I need the centre piece of a push handle for a walking inspection cart. Its ends carry separate grip tubes. Distances run along the bar from its middle.

- A stem clamp for 25.4 holds the middle over a width of 28.
- A monitor clamp for 25.4, 14 wide, sits at 84 on the right.
- At 113 on each side a collar, 30 long, joins bar and grip tube: its inner half grips 25.4, its outer half the 22.2 grip tube. That tube also plugs 40 mm into the bar.

Both hands should be swept back by 5 degrees. The middle of each grip is at 233, and takes 150 N down and 75 N forward. The cart works indoors on damp floors and is handled all day. Thirty carts a year, one piece each.

The clamps ask for 25.4 outside and the grip tubes for more than 22.2 inside. A wall of 1.4 gives a bore of 22.6, so the tubes slide in with 0.4 to spare and the collars take up the play.

The worst section is at the edge of the stem clamp, 14 from the middle. The loads down and forward add up to √(150² + 75²) = 168 N, and 168 N x 219 mm / 600 mm³ = 61 MPa. That is about a quarter of the yield of 6061-T6.

The sweep comes from two bends of 5 degrees at 27 from the middle, on a radius of 100. They begin at about 23, outside the stem clamp, and are over by about 31, so the monitor clamp, the plugged length and the collars all meet straight tube. The bar ends at 113, in the middle of each collar. It is anodised black against wear and sweat.

The part in build123d (millimetres):

```python
"""Handlebar."""

import math
from build123d import *

BAR_D = 25.4
BAR_WALL = 1.4
BAR_END = 113
BAR_SWEEP, BAR_KNEE, BAR_BEND_R = 5, 27, 100


def polar(r, angle):
    return r * math.cos(math.radians(angle)), r * math.sin(math.radians(angle))


reach, back = polar(BAR_END - BAR_KNEE, BAR_SWEEP)
start = (-BAR_KNEE - reach, -back)
with BuildPart() as bar:
    with BuildLine() as path:
        FilletPolyline(start, (-BAR_KNEE, 0), (BAR_KNEE, 0), (BAR_KNEE + reach, -back), radius=BAR_BEND_R)
    with BuildSketch(Plane(origin=start, z_dir=polar(1, BAR_SWEEP))):
        Circle(BAR_D / 2)
        Circle(BAR_D / 2 - BAR_WALL, mode=Mode.SUBTRACT)
    sweep(path=path.line)

result = bar.part
```
